A small quadcopter holds its height with a pressure sensor on its flight board, and the rotors' gusts disturb the reading. Design the cover that calms the air at the sensor but still lets the slow pressure change through.

Take the board's top face under the sensor's middle as the datum. The sensor is 2.5 x 2 mm and 0.95 mm high, with its port on top. Loose wires cross overhead, so stay below 3.5 mm. The cover sees no load beyond the draught and the knocks of a crash, and it must not block the port. Indoor use, 5 to 35 °C. Quantity: 100,000 a year.

Air has to seep through slowly, which is what open-cell foam does; a solid cap would need a vent and would pass gusts through it. The foam is soft enough to press down over the sensor, so it needs no moulded pocket and can be die cut from strip as a plain block.

A 5 mm square leaves 1.25 mm beyond the sensor on two sides and 1.5 mm on the other two. That border is where it sticks to the board. The adhesive runs along two edges only, so none reaches the port.

The wires set the thickness, 2 mm. Only the stuck edges pull the foam down, so over the sensor the top of a 3 mm block could stand as high as 0.95 + 3 = 3.95 mm, 0.45 mm above the wires' limit. At 2 mm the top stands at 2.95 mm at most, 0.55 mm under the limit, with up to 2 mm of foam over the port. Being square, it fits either way round.

CAD program (CadQuery, mm):

```python
"""Barometer foam."""

import cadquery as cq

FOAM_SIZE = 5
FOAM_T = 2  # stays below the wires even where it rides on the sensor

result = cq.Workplane("XY").box(FOAM_SIZE, FOAM_SIZE, FOAM_T, centered=(True, True, False))
```
